We need the top of a steering servo's case: it covers the gears, holds their shafts and hangs the servo in the car. Datum: case middle, base z = 0, millimetres.

- Sits at z 18.9 on a 27.9 × 13 case, whose 1.05 thick lips rise 1.8, set 1.05 in from its edge.
- Car fixings 34.4 apart, seat at z 18.9: Ø4.4 holes, 2.3 slots open outward.
- Output bush, x −7: Ø5.8, top at z 30, with a Ø6.8 flange whose upper face is at 28.1.
- Pin Ø1.5, x 0.14, ends at 29.2; pin Ø1.0, x 6.595, ends at 25.5.
- Gears: Ø10.84 to z 27.2 at x −7; Ø10.6 to 24.5, then Ø5.04 to 27.2, at x 0.14; Ø10.5 to 22.1, then Ø3.51 to 24.5, at x 6.595.
- Screws Ø1.4 at (±12.2, ±4.75) end at z 22.85.
- A Ø7.5 link eye sweeps at 13 radius round the output, z 23.5–26.9, through 45° to each side of −109° (counted from +x toward +y).

Stall loads: 43 N at the bush, 39 N at the larger pin; rarely 2.3 times that. Yearly need: 100,000.

The gears are tall at the output end and low at the motor end, so the roof steps down from a tower at 29.15 mm to a lower shoulder and pad. ABS, moulded with 1.05 mm walls and 0.5° draft, opens straight at the seam.

Wheels of 10.84 mm nearly fill the 10.9 mm inside width. I ease the side walls to an 11.2 mm circle round each gear axis, which leaves 0.9 mm of wall there.

The larger pin ends above the tower's ceiling. A 2.4 mm dome, up to 29.7 mm, covers its socket. About 1.6 mm of full bearing length takes 39 N at 16 MPa; the rare peak of 37 MPa is close to what ABS bears.

The ears, 1.55 mm thick, are part of this piece, so the bush's load reaches the car without crossing a seam. The bush's flange bears under the ceiling, and a low collar thickens its seat to 1.2 mm. The corner radius of 0.9 mm lets the link's eye pass with about 0.15 mm.

The model, in CadQuery:

```python
"""Gear lid."""

import math
import cadquery as cq

CASE_L, CASE_W, CASE_H, CORNER_R = 27.9, 13.0, 29.7, 0.9
UPPER_SEAM = 18.9
WALL, DRAFT, FIT, INSIDE_R, RUN_IN = 1.05, 0.5, 0.05, 0.3, 0.2  # RUN_IN: how far a rib or post runs into its wall
EAR_SPAN, EAR_T, EAR_PITCH, EAR_HOLE, EAR_SLOT = 40.2, 1.55, 34.4, 4.4, 2.3
TOWER_TOP, TOWER_END, TOWER_CHAMFER, BOSS_D = 29.15, 0.25, 0.7, 8.0
SHOULDER, SLOPE_START, SLOPE_LOW, EDGE_R, BLEND_R = 26.15, 4.6, 24.15, 0.2, 0.12
PAD_END, PAD_W, PAD_FOOT_END, PAD_FOOT_W = 12.25, 11.6, 13.15, 12.5
PAD_TOP, PAD_RIM, PAD_RECESS = 26.3, 0.3, 0.25
DIMPLE_X, DIMPLE_D, DIMPLE_DEPTH, PIP_D = 8.4, 2.4, 0.3, 0.7
DOME_D, DOME_R, COLLAR_D, COLLAR_H = 2.4, 0.5, 8.0, 0.15
SCREW_X = 12.2
SCREW_Y = 4.75
SCREW_PITCH = 0.45
SCREW_CLEAR = 1.5
SCREW_PILOT = 1.1
PILOT_DEPTH = 4.5
TOWER_PILOT_DEPTH = 8.5
LID_POST_D = 3.0
WHEEL_ROOM_D = 11.2
DECK_UNDER = 17.4
END_PLAY = 0.1
FINE_LEAD_IN = 0.15
# Module, then teeth and shift (in modules) of the pinion and of the wheel
STAGES = [
    (0.2, (9, 0.6), (51, -0.35)),
    (0.3, (9, 0.5), (34, -0.55)),
    (0.3, (9, 0.35), (34, -0.4)),
    (0.4, (10, 0.45), (25, -0.15)),
]
CENTRE_PLAY = 0.02
CENTRES = [
    module * ((pinion_teeth + wheel_teeth) / 2 + pinion_shift + wheel_shift) + CENTRE_PLAY
    for module, (pinion_teeth, pinion_shift), (wheel_teeth, wheel_shift) in STAGES
]
OUTPUT_X = -7.0
MIDDLE_X = OUTPUT_X + CENTRES[3]
SECOND_X = MIDDLE_X + CENTRES[1]
SECOND_Z = 21.0
SECOND_H = 3.5
THIRD_Z = 22.3
THIRD_H = 4.9
MIDDLE_PIN_D, MIDDLE_PIN_L, MIDDLE_PIN_Z = 1.5, 11.8, DECK_UNDER
SECOND_PIN_D, SECOND_PIN_L, SECOND_PIN_Z = 1.0, 5.5, 20.0
SOCKET_SPARE = 0.15
SOCKET_WALL = 0.7
BUSH_D = 5.8
BUSH_PRESS = 0.05
TOWER_CEILING, PAD_CEILING = TOWER_TOP - WALL, PAD_TOP - PAD_RECESS - WALL
SCREW_SPOTS = [(sx * SCREW_X, sy * SCREW_Y) for sx in (-1, 1) for sy in (-1, 1)]
PILOTS = [(x, y, TOWER_PILOT_DEPTH if x < 0 else PILOT_DEPTH) for x, y in SCREW_SPOTS]


def up_from(z, x=0):
    return cq.Workplane("XY", origin=(x, 0, z))


def rounded_rect(length, width, radius):
    return cq.Sketch().rect(length, width).vertices().fillet(radius)


def drafted(outline, start, end):
    """The outline, extruded from one height to another and narrowing on its way."""
    return up_from(start).placeSketch(outline).extrude(end - start, taper=DRAFT)


def corner_posts(d):
    """The four screw posts, each run out into its two walls."""
    return (
        cq.Sketch()
        .rarray(2 * SCREW_X + d, 2 * SCREW_Y + d, 2, 2)
        .rect(2 * d, 2 * d)
        .reset()
        .vertices()
        .fillet(d / 2)
    )


def tower_outline():
    """Plan of the lid's high part: the output gear's tower and the round boss beside it."""
    left, side, r = -CASE_L / 2, CASE_W / 2, CORNER_R
    # The fillet between the tower's end and the boss: its centre's y, and where it meets the boss
    boss_r = BOSS_D / 2
    blend_x = TOWER_END + EDGE_R - MIDDLE_X
    blend_y = math.sqrt((boss_r + EDGE_R) ** 2 - blend_x**2)
    share = boss_r / (boss_r + EDGE_R)
    meet_x, meet_y = MIDDLE_X + blend_x * share, blend_y * share
    return (
        up_from(UPPER_SEAM)
        .moveTo(left + r, -side)
        .lineTo(TOWER_END - r, -side)
        .tangentArcPoint((r, r))
        .lineTo(TOWER_END, -blend_y)
        .tangentArcPoint((meet_x, -meet_y), relative=False)
        .threePointArc((MIDDLE_X + boss_r, 0), (meet_x, meet_y))
        .tangentArcPoint((TOWER_END, blend_y), relative=False)
        .lineTo(TOWER_END, side - r)
        .tangentArcPoint((-r, r))
        .lineTo(left + r, side)
        .tangentArcPoint((-r, -r))
        .lineTo(left, -side + r)
        .tangentArcPoint((r, -r))
        .close()
    )


def lid_room(wall=WALL):
    """The gear room under a wall of this thickness, without posts and sockets."""
    ceiling = PAD_TOP - PAD_RECESS - wall
    height = TOWER_TOP - wall - UPPER_SEAM
    room = (
        up_from(UPPER_SEAM)
        .rect(CASE_L - 2 * wall, CASE_W - 2 * wall)
        .extrude(height, taper=DRAFT)
        .faces(">Z")
        .edges()
        .fillet(INSIDE_R)
    )
    # Side walls eased round the wheels
    for x in (OUTPUT_X, MIDDLE_X, SECOND_X):
        room = room.union(
            up_from(UPPER_SEAM, x).circle(WHEEL_ROOM_D / 2 + WALL - wall).extrude(height - INSIDE_R, taper=DRAFT)
        )
    # Low ceiling beside the tower, open under the boss
    rise = TOWER_TOP - ceiling
    boss = up_from(ceiling, MIDDLE_X).circle(BOSS_D / 2 - wall).extrude(rise, taper=DRAFT)
    low_roof = (
        cq.Workplane("XZ")
        .polyline([
            (TOWER_END - wall - rise * math.tan(math.radians(DRAFT)), TOWER_TOP),
            (TOWER_END - wall, ceiling),
            (PAD_END - wall, ceiling),
            (PAD_FOOT_END - wall, SLOPE_LOW - wall),
            (CASE_L / 2, SLOPE_LOW - wall),
            (CASE_L / 2, TOWER_TOP),
        ])
        .close()
        .extrude(CASE_W, both=True)
        .cut(boss)
    )
    return room.cut(low_roof)


# Tower, and the body that falls away toward the motor end
tower = (
    tower_outline()
    .extrude(TOWER_TOP - UPPER_SEAM, taper=DRAFT)
    .faces(">Z")
    .edges()
    .chamfer(TOWER_CHAMFER)
)
tower = tower.edges().filter(
    lambda e: min(abs(e.Center().z - z) for z in (TOWER_TOP, TOWER_TOP - TOWER_CHAMFER)) < 0.01
).fillet(EDGE_R)

slope = (
    cq.Workplane("XZ")
    .polyline([(SLOPE_START, SHOULDER), (CASE_L / 2, SLOPE_LOW), (CASE_L / 2, SHOULDER)])
    .close()
    .extrude(CASE_W, both=True)
)
body = drafted(rounded_rect(CASE_L, CASE_W, CORNER_R), UPPER_SEAM, SHOULDER).cut(slope)
body = body.edges().filter(
    lambda e: e.Center().z > SLOPE_LOW - 0.1 and abs(e.Center().x - SLOPE_START) > 0.1
).fillet(EDGE_R)
lid = tower.union(body)

# Pad over the second gear, with its recess and the gate's dimple
pad_start = SLOPE_START - PAD_RIM
pad_plans = [
    rounded_rect(end - pad_start, width, 2 * EDGE_R).moved(cq.Location(((pad_start + end) / 2, 0, z)))
    for z, end, width in ((SLOPE_LOW, PAD_FOOT_END, PAD_FOOT_W), (PAD_TOP, PAD_END, PAD_W))
]
pad = cq.Workplane("XY").placeSketch(*pad_plans).loft().faces(">Z").edges().fillet(BLEND_R)
recess = (
    up_from(PAD_TOP - PAD_RECESS, (SLOPE_START + PAD_END - PAD_RIM) / 2)
    .placeSketch(rounded_rect(PAD_END - PAD_RIM - SLOPE_START, PAD_W - 2 * PAD_RIM, EDGE_R))
    .extrude(PAD_RECESS)
)
dimple_floor = (DIMPLE_X, 0, PAD_TOP - PAD_RECESS - DIMPLE_DEPTH)
lid = (
    lid.union(pad)
    .cut(recess)
    .cut(cq.Solid.makeCone(DIMPLE_D / 4, DIMPLE_D / 2, DIMPLE_DEPTH, dimple_floor))
    .union(cq.Workplane(obj=cq.Solid.makeCone(PIP_D / 2, PIP_D / 3, DIMPLE_DEPTH, dimple_floor)))
)

# Collar round the output, dome over the middle pin
collar = up_from(TOWER_TOP, OUTPUT_X).circle(COLLAR_D / 2).extrude(COLLAR_H)
dome = up_from(TOWER_TOP, MIDDLE_X).circle(DOME_D / 2).extrude(CASE_H - TOWER_TOP).faces(">Z").edges().fillet(DOME_R)
lid = lid.union(collar).union(dome)

# Slotted ears
slots = (
    up_from(UPPER_SEAM)
    .polarArray(EAR_PITCH / 2, 0, 360, 2)
    .circle(EAR_HOLE / 2)
    .extrude(EAR_T)
    .polarArray(EAR_PITCH / 2, 0, 360, 2)
    .rect(EAR_HOLE, EAR_SLOT, centered=(False, True))
    .extrude(EAR_T)
)
flange = (
    drafted(rounded_rect(EAR_SPAN, CASE_W, CORNER_R), UPPER_SEAM, UPPER_SEAM + EAR_T)
    .faces(">Z")
    .edges()
    .fillet(EDGE_R)
    .cut(slots)
)
flange = flange.edges("%CIRCLE").filter(
    lambda e: abs(e.radius() - EAR_HOLE / 2) < 0.01 and e.Center().z > UPPER_SEAM + EAR_T / 2
).fillet(BLEND_R)
lid = lid.union(flange)

# Gear room and screw posts
posts = (
    cq.Workplane("XY")
    .placeSketch(corner_posts(LID_POST_D))
    .extrude(TOWER_CEILING - UPPER_SEAM, taper=DRAFT)
    .rotate((0, 0, 0), (1, 0, 0), 180)
    .translate((0, 0, TOWER_CEILING))
    .intersect(lid_room(WALL - RUN_IN))
)
lid = lid.cut(lid_room()).union(posts)
for x, y, depth in PILOTS:
    spot = (x, y, UPPER_SEAM)
    lid = lid.cut(cq.Solid.makeCylinder(SCREW_PILOT / 2, depth, spot))
    lid = lid.cut(cq.Solid.makeCone(SCREW_CLEAR / 2, SCREW_PILOT / 2, SCREW_PITCH, spot))

# Sockets for the gear pins and seat for the bush
for x, pin_d, pin_top, gear_top, ceiling in (
    (MIDDLE_X, MIDDLE_PIN_D, MIDDLE_PIN_Z + MIDDLE_PIN_L, THIRD_Z + THIRD_H, TOWER_CEILING),
    (SECOND_X, SECOND_PIN_D, SECOND_PIN_Z + SECOND_PIN_L, SECOND_Z + SECOND_H, PAD_CEILING),
):
    mouth = gear_top + END_PLAY
    spot = (x, 0, mouth)
    socket = cq.Solid.makeCone(pin_d / 2 + SOCKET_WALL, pin_d / 2 + SOCKET_WALL + INSIDE_R, ceiling - mouth, spot)
    lid = (
        lid.union(cq.Workplane(obj=socket))
        .cut(cq.Solid.makeCylinder(pin_d / 2, pin_top + SOCKET_SPARE - mouth, spot))
        .cut(cq.Solid.makeCone(pin_d / 2 + FINE_LEAD_IN, pin_d / 2, FINE_LEAD_IN, spot))
    )
seat = (OUTPUT_X, 0, TOWER_CEILING)
lid = lid.cut(cq.Solid.makeCylinder((BUSH_D - BUSH_PRESS) / 2, WALL + COLLAR_H, seat))
lid = lid.cut(cq.Solid.makeCone(BUSH_D / 2 + FINE_LEAD_IN, BUSH_D / 2 - FIT, FINE_LEAD_IN + FIT, seat))

result = lid
```
